Design the piece between a handle's tubular stem and its load hook. Heights are from the stem's lower end.

The stem is 42.4 mm pipe with a 3.2 mm wall. A 12.2 mm hole crosses it at 16.5 mm, for a 12 mm clevis pin. The hook has an eye 10 mm thick and 40 mm wide, which hangs on a second 12 mm clevis pin and reaches 16 mm above that pin's axis. It must swing in one plane. Both pins have a head on one end and a washer with split pin on the other, and each needs a square seat.

The lift can pull with 1,090 N at most. Fitters change the hook for other tools, so it has to come off with simple hand tools. It lives indoors and gets knocked about. One per machine, 60 a year.

The piece is a socket above and a fork below. Both can be cut from one round C45 bar: turned, then slotted, flatted and cross-drilled, and zinc-plated.

The socket is 43 mm wide and 36 mm deep, so the pipe slides in and bottoms. The first pin passes both through 12.2 mm holes. Flats 50 mm apart seat its head and washer and leave 3.5 mm of wall at the pin. That bears 1,090 / (2 × 3.5 × 12) = 13 MPa.

Below, a 12 mm slot gives the hook's eye 1 mm each side. The hook's pin is 24 mm under the pipe's end, which leaves 4 mm above the eye. Here the flats are 40 mm apart, so each cheek is 14 mm thick and stands up to knocks.

Pulling one split pin frees the hook; pulling the other frees the whole adapter.

The model, in CadQuery:

```python
"""Hook adapter. Its z = 0 lies 32 mm above the stem's lower end, and both pins run along x.

STEM_END and ADAPTER_Z alone are heights from a face further up the handle.
"""

import cadquery as cq

STEM_D = 42.4
STEM_END = -857
ADAPTER_Z, ADAPTER_H, ADAPTER_PIN, HOOK_PIN, ADAPTER_SLOT, ADAPTER_SLOT_TOP = -825, 70, -15.5, -56, 12, -36
BORE_D = STEM_D + 0.6
HOOK_ADAPTER = [  # diameter, height
    (0, -ADAPTER_H),
    (46 - 2 * 4, -ADAPTER_H),
    (46, -ADAPTER_H + 4),
    (46, -42),
    (56, -24),
    (56, -3),
    (64, -3),
    (64, 4 - 1),
    (64 - 2 * 1, 4),
    (BORE_D + 2 * 1, 4),
    (BORE_D, 4 - 1),
    (BORE_D, STEM_END - ADAPTER_Z),
    (0, STEM_END - ADAPTER_Z),
]
CLEVIS_HOLE = 12.2
CLEVIS_PINS = {"Adapter pin": (ADAPTER_PIN, 50, -3), "Hook pin": (HOOK_PIN, 40, -39)}  # height; the adapter across its flats there, and their top

adapter = (
    cq.Workplane("XZ")
    .polyline([(d / 2, z) for d, z in HOOK_ADAPTER])
    .close()
    .revolve(360, (0, 0), (0, 1))
)

slot = (
    cq.Workplane("XY", origin=(0, 0, ADAPTER_SLOT_TOP))
    .rect(ADAPTER_SLOT, 2 * ADAPTER_H)
    .extrude(-ADAPTER_H)
)
adapter = adapter.cut(slot)

for _, flats, top in CLEVIS_PINS.values():
    x = (flats + ADAPTER_H) / 2
    sides = (
        cq.Workplane("XY", origin=(0, 0, top))
        .pushPoints([(x, 0), (-x, 0)])
        .rect(ADAPTER_H, ADAPTER_H)
        .extrude(-ADAPTER_H)
    )
    adapter = adapter.cut(sides)

for z, flats, _ in CLEVIS_PINS.values():
    pin_hole = (
        cq.Workplane("YZ", origin=(0, 0, z))
        .circle(CLEVIS_HOLE / 2)
        .extrude(flats / 2 + 1, both=True)
    )
    adapter = adapter.cut(pin_hole)

result = adapter
```
